A user tightens this part by hand to pull a friction disc into its seat with 18 kN and so lock the tilt of a machine table. Counting outwards from the disc's face, the shaft is threaded M40 x 1.5 from 10 to 33 mm, and a 40 x 60 x 13 mm thrust bearing lies against the disc, its outer washer turning with this part. The shaft end stands in the open among chips and coolant, a handwheel passes no nearer than 119 mm from the shaft's axis, the user has a pin spanner with a 6 mm pin, and 30 are needed a year.

With a thrust bearing under it, the nut has only thread friction to beat: 18 kN needs about 53 N m. Sliding on its face instead would roughly double that.

It is turned from C45 as a cap nut. The end is closed by 6 mm of steel, so chips and coolant cannot reach the thread from there, and about 20 mm of thread is engaged. A skirt 98 mm across covers the bearing and stops 0.5 mm short of the disc, so the whole pull goes through the balls. Inside it a 59.98 mm seat, 5 mm deep, grips the bearing's outer washer, which turns with the nut.

Two 6 mm holes, opposite each other and 10 mm deep, take the spanner. They lie in the skirt, where the radius is largest: 53 N m is about 1.1 kN on the pin. Beyond the skirt the nut steps down and tapers, since the thread needs no more.

The part in OpenSCAD (millimetres):

```openscad
// Clamp nut. Stations run outwards along z from the middle of the machine; the disc's face lies at DISC_X.

$fn = 96;

THRUST_D = 60;
THRUST_H = 13;
DISC_X = 383;
CLAMP_NUT_D = 98;
CLAMP_NUT_STEP = 399;
CLAMP_NUT_END = 431;
CLAMP_M = 40;

SPANNER_HOLE_D = 6;
SPANNER_HOLE_DEPTH = 10;
CLAMP_NUT_X = DISC_X + THRUST_H;
WASHER_SEAT = THRUST_D - 0.02;  // its housing washer is pressed into the nut

// [diameter, station, chamfer]
CLAMP_NUT = [
    [61, DISC_X + 0.5, 0.5],
    [CLAMP_NUT_D, DISC_X + 0.5, 0.5],
    [CLAMP_NUT_D, CLAMP_NUT_STEP, 1],
    [72, CLAMP_NUT_STEP, 0],
    [72, CLAMP_NUT_STEP + 10, 0],
    [56, CLAMP_NUT_END, 1],
    [0, CLAMP_NUT_END, 0],
    [0, CLAMP_NUT_END - 6, 0],
    [CLAMP_M, CLAMP_NUT_END - 6, 0],
    [CLAMP_M, CLAMP_NUT_X, 0],
    [WASHER_SEAT, CLAMP_NUT_X, 0],
    [WASHER_SEAT, CLAMP_NUT_X - 5, 0],
    [61, CLAMP_NUT_X - 6, 0]
];

// A half section as [radius, station] points, with its chamfers.
function corners(outline) =
    let (n = len(outline), plain = [for (p = outline) [p[0] / 2, p[1]]])
    [
        for (k = [0 : n - 1])
            let (p = plain[k], size = outline[k][2])
            each size > 0
                ? [for (q = [plain[(k + n - 1) % n], plain[(k + 1) % n]])
                      p + (q - p) * size / norm(q - p)]
                : [p]
    ];

// Radial holes, drilled inwards from diameter d.
module spanner_holes(d, count, z, start = 0) {
    for (k = [0 : count - 1])
        rotate([0, 0, start + 360 * k / count])
            translate([d / 2, 0, z])
                rotate([0, 90, 0])
                    hole(SPANNER_HOLE_D, SPANNER_HOLE_DEPTH);
}

module hole(d, depth) {
    translate([0, 0, -depth])
        cylinder(d = d, h = depth + 1);
}

difference() {
    rotate_extrude($fn = 192)
        polygon(corners(CLAMP_NUT));
    spanner_holes(CLAMP_NUT_D, 2, (DISC_X + CLAMP_NUT_STEP) / 2, -8);
}
```
